Please design the touch bumper of a round floor robot, 100,000 a year. Datum: the robot's middle on the floor, y forward, z up, mm.

It rides on the cover's ledge (top z 80). Guide slots run down to z 72: at x ±132, y 95, 6.8 wide, and at x ±52, y 151, 8.6 wide. What runs in them can move 4 rearward. Behind each outer slot lies a 5.5 return spring along y, its front end at y 86.2, z 76.8, reached through a 2.6 slit.

The cover's front edge is an arc of radius 146 with flanks swept back 26.5 degrees through x ±168.4, y 25.9. The chassis nose has radius 168. Switch plungers end at radius 171.4, ±41 degrees, z 55, and want 0.5 idle gap.

Infrared sensors at 0, ±31.5 and ±63 degrees, z 62, look out through a separate strip, 16.8 high and 1.6 thick. A wall gives 125 N head-on at z 79. Stay within 180 of the middle.

The bumper must slide 4 mm, press two switches and survive 125 N. I mould it in PC-ABS, which is tough enough for knocks.

The skin is 3 mm thick round the front and 3.6 to 4.1 mm on top, with its centre 1 mm ahead of the robot's. The posts have 0.2 mm of play at each end of their slots, so a hard knock drives the bumper 4.2 mm back from where it is drawn. There it still clears the chassis nose, but only by about 0.16 mm. At the top, the rear edge follows the cover's edge at 5.3 mm, so 1.1 mm remains there when pushed in.

Four 6.6 mm posts, drafted to 6.4 mm at their tips, run in the slots. They end 0.2 mm below the guides, so washer-head screws hold the bumper without clamping it. If two posts take the blow at their tips, 62 N x 8.7 mm gives about 20 MPa at the root.

A 2 mm finger on each outer post reaches the spring. Its ramped tip pushes the spring back as the bumper goes on.

The strip lies in a recess 1.6 mm deep. Behind it are three openings 11 mm high, with solid wall between them for stiffness. One wide side core forms recess and openings.

The part in FreeCAD (millimetres):

```python
"""Bumper."""

import math
import FreeCAD as App
import Part
from FreeCAD import Vector

STEP = 3  # the deepest wall that goes without draft
DEEP_DRAFT = 0.6
PLAY = 0.2
BOSS = 6.5
PILOT = 2.4
RADIUS, HEIGHT = 175, 99
LEDGE_Z = 80
BROW_R, BROW_BLEND, BROW_FILLET = 146, 20, 1.4  # the cover's front edge: an arc that turns out to each side
BROW_POINT, BROW_SLANT = (168.4, 25.9), 26.5
BUMPER_AHEAD = 1
BUMPER_GAP = 5.3
BUMPER_BOTTOM_Z = 15
BUMPER_R = 174.6
BUMPER_OUTSIDE = [(140, 83.3), (164, 84.5, 12), (169.5, 89.5, 3), (BUMPER_R - 0.9, 89, 3), (BUMPER_R, BUMPER_BOTTOM_Z)]
BUMPER_INSIDE = [(140, LEDGE_Z + PLAY), (163.5, LEDGE_Z + PLAY, 12), (170.8, 86, 1), (BUMPER_R - STEP, BUMPER_BOTTOM_Z)]
STRIPE_Z, STRIPE_H, STRIPE_ARC, STRIPE_T, SIGHT_H = 62, 17, 72, 1.6, 11  # translucent stripe
GUIDE_POSTS, GUIDE_Z = [(52, 151), (132, 95)], 72  # the outer pair carries the springs
BUMPER_SPRING_Y = 86.2
FINGER_T = 2


def both(*points):
    """Each point on the right and on the left."""
    return [(side * x, y) for x, y in points for side in (1, -1)]


def lean(depth):
    """How far a drafted side leans in over a depth."""
    return depth * math.tan(math.radians(DEEP_DRAFT))


def cores(diameter, centres, mouth, bottom):
    """Round posts or cored holes; they narrow from the mouth."""
    depth = abs(bottom - mouth)
    way = Vector(0, 0, math.copysign(1, bottom - mouth))
    return [Part.makeCone(diameter / 2, diameter / 2 - lean(depth), depth, Vector(x, y, mouth), way) for x, y in centres]


def section(*corners):
    """Half of a round piece's section, as (radius, height); a corner (x, y, r) is rounded."""
    points = [Vector(corner[0], 0, corner[1]) for corner in corners]
    spans = []  # where each corner begins and ends, and the middle of its arc
    for i, corner in enumerate(corners):
        point = points[i]
        if len(corner) == 2:
            spans.append((point, None, point))
            continue
        radius = corner[2]
        back = (points[i - 1] - point).normalize()
        ahead = (points[(i + 1) % len(points)] - point).normalize()
        half = back.getAngle(ahead) / 2
        reach = radius / math.tan(half)
        inward = (back + ahead).normalize()
        spans.append((point + back * reach, point + inward * (radius / math.sin(half) - radius), point + ahead * reach))
    edges = []
    for i, (start, middle, end) in enumerate(spans):
        if middle is not None:
            edges.append(Part.Arc(start, middle, end).toShape())
        edges.append(Part.LineSegment(end, spans[(i + 1) % len(spans)][0]).toShape())
    return Part.Face(Part.Wire(edges))


def turned(*corners, arc=360):
    """A solid of revolution; a part of a turn lies evenly about straight ahead."""
    solid = section(*corners).revolve(Vector(0, 0, 0), Vector(0, 0, 1), arc)
    turn = App.Rotation(Vector(0, 0, 1), 90 - arc / 2)
    return solid.transformed(App.Placement(Vector(0, BUMPER_AHEAD, 0), turn).toMatrix())


def paired(shape):
    """The shape and its mirror image on the left."""
    return [shape, shape.mirror(Vector(0, 0, 0), Vector(1, 0, 0))]


def brow(grow, start, end):
    """All that lies behind the cover's front edge, grown outward; its sides lean in from start to end."""
    slant = math.radians(BROW_SLANT)
    far = RADIUS + 15
    # The blend touches the arc and the slanted line from outside
    reach = BROW_R + BROW_BLEND
    line = BROW_POINT[1] * math.cos(slant) + BROW_POINT[0] * math.sin(slant)
    turn = math.acos((line + BROW_BLEND) / reach)
    angle = math.pi / 2 - slant - turn
    out = Vector(math.cos(angle), math.sin(angle), 0)
    normal = Vector(math.sin(slant), math.cos(slant), 0)
    centre = out * reach

    def corners(grow, z):
        """The right half's corners, from the back to the front arc."""
        height = BROW_POINT[1] + (BROW_POINT[0] - far) * math.tan(slant) + grow / math.cos(slant)
        points = [Vector(far, -far, 0), Vector(far, height, 0), centre - normal * (BROW_BLEND - grow), out * (BROW_R + grow)]
        return [point + Vector(0, 0, z) for point in points]

    top, bottom = corners(grow, start), corners(grow - lean(abs(end - start)), end)
    up = Vector(0, 0, 1)
    side = Part.Face(Part.makePolygon([top[0], top[1], bottom[1], bottom[0], top[0]]))
    slanted = Part.Face(Part.makePolygon([top[1], top[2], bottom[2], bottom[1], top[1]]))
    crease = Part.LineSegment(top[3], bottom[3]).toShape()
    blend = crease.revolve(centre, up, math.degrees(turn))
    front = crease.revolve(Vector(0, 0, 0), up, 180 - 2 * math.degrees(angle))
    back = Part.Face(Part.makePolygon([Vector(x, -far, z) for x, z in ((-far, start), (far, start), (far, end), (-far, end), (-far, start))]))
    faces = [front, back, *paired(side), *paired(slanted), *paired(blend)]

    lids = []
    for z in (start, end):
        rim = [edge.copy() for face in faces for edge in face.Edges if abs(edge.CenterOfMass.z - z) < 0.01]
        lids.append(Part.Face(Part.Wire(Part.sortEdges(rim)[0])))
    shell = Part.Compound(faces + lids)
    shell.sewShape()
    return Part.makeSolid(shell)


def creases(solid, above):
    """The sharp edges whose middles lie above a height."""
    def middle(edge):
        return edge.valueAt((edge.FirstParameter + edge.LastParameter) / 2)

    def sharp(edge):
        faces = [face for face in solid.Faces if any(edge.isSame(side) for side in face.Edges)]
        normals = [face.normalAt(*face.Surface.parameter(middle(edge))) for face in faces]
        return len(normals) == 2 and math.degrees(normals[0].getAngle(normals[1])) > 20
    return [edge for edge in solid.Edges if middle(edge).z > above and sharp(edge)]


def bumper_face(z):
    """The radius of the bumper's outer face at a height."""
    (top_r, top_z, _), (bottom_r, bottom_z) = BUMPER_OUTSIDE[-2:]
    return bottom_r + (top_r - bottom_r) * (z - bottom_z) / (top_z - bottom_z)


def band(z, height, inner, outer, arc, flare=0):
    """A strip round the bumper, between two distances from its face; it widens outward by the flare."""
    low, high = z - height / 2, z + height / 2
    return turned((bumper_face(low) + inner, low), (bumper_face(low) + outer, low - flare), (bumper_face(high) + outer, high + flare), (bumper_face(high) + inner, high), arc=2 * arc)


def bumper_room():
    return turned(*BUMPER_INSIDE, (0, BUMPER_BOTTOM_Z), (0, LEDGE_Z + PLAY))


def bumper_windows():
    """The stripe's recess, and the openings that the wall sensors look through."""
    sight = band(STRIPE_Z, SIGHT_H, -STEP - 0.5, 0, STRIPE_ARC - 2, 0.3)
    corners = [(28, RADIUS + 10), (68, RADIUS + 10), (69, 150), (27, 150), (28, RADIUS + 10)]
    mullion = Part.Face(Part.makePolygon([Vector(x, y, STRIPE_Z - STRIPE_H) for x, y in corners])).extrude(Vector(0, 0, 2 * STRIPE_H))
    return [band(STRIPE_Z, STRIPE_H, -STRIPE_T, 1, STRIPE_ARC, 0.2), *sight.cut(paired(mullion)).Solids]


bumper = turned(*BUMPER_OUTSIDE, (BUMPER_OUTSIDE[0][0], BUMPER_BOTTOM_Z))
bumper = bumper.cut(brow(BUMPER_GAP + 0.2, HEIGHT, BUMPER_BOTTOM_Z - 1))
bumper = bumper.makeFillet(BROW_FILLET, creases(bumper, BUMPER_BOTTOM_Z + 1))
bumper = bumper.cut(bumper_room())
for window in bumper_windows():
    bumper = bumper.cut(window)

# Posts that slide in the ledge
posts = cores(BOSS + 0.1, both(*GUIDE_POSTS), LEDGE_Z + 3, GUIDE_Z - PLAY)

# Their fingers; a ramp pushes each spring back as the bumper goes on
(x, y), tip = GUIDE_POSTS[1], BUMPER_SPRING_Y
corners = [(tip - 1, GUIDE_Z), (tip + 1.2, GUIDE_Z), (tip - 1, GUIDE_Z + 3.3), (tip - 1, GUIDE_Z)]
ramp = Part.Face(Part.makePolygon([Vector(x - FINGER_T, py, pz) for py, pz in corners])).extrude(Vector(2 * FINGER_T, 0, 0))
top, end = LEDGE_Z + 1, GUIDE_Z + 0.3
inset = lean(top - end)
x0, x1, y0 = x - FINGER_T / 2, x + FINGER_T / 2, tip - 0.04
finger = Part.makeWedge(x0, 0, y0, y0 + inset, x0 + inset, x1, top - end, y, y - inset, x1 - inset)
# The wedge narrows along its y, which is turned to point down
finger = finger.transformed(App.Placement(Vector(0, 0, top), App.Rotation(Vector(1, 0, 0), -90)).toMatrix())
bumper = bumper.fuse(posts + paired(finger.cut(ramp))).removeSplitter()
bumper = bumper.cut(cores(PILOT, both(*GUIDE_POSTS), GUIDE_Z - PLAY, LEDGE_Z + 2))

result = bumper
Part.show(result)
```
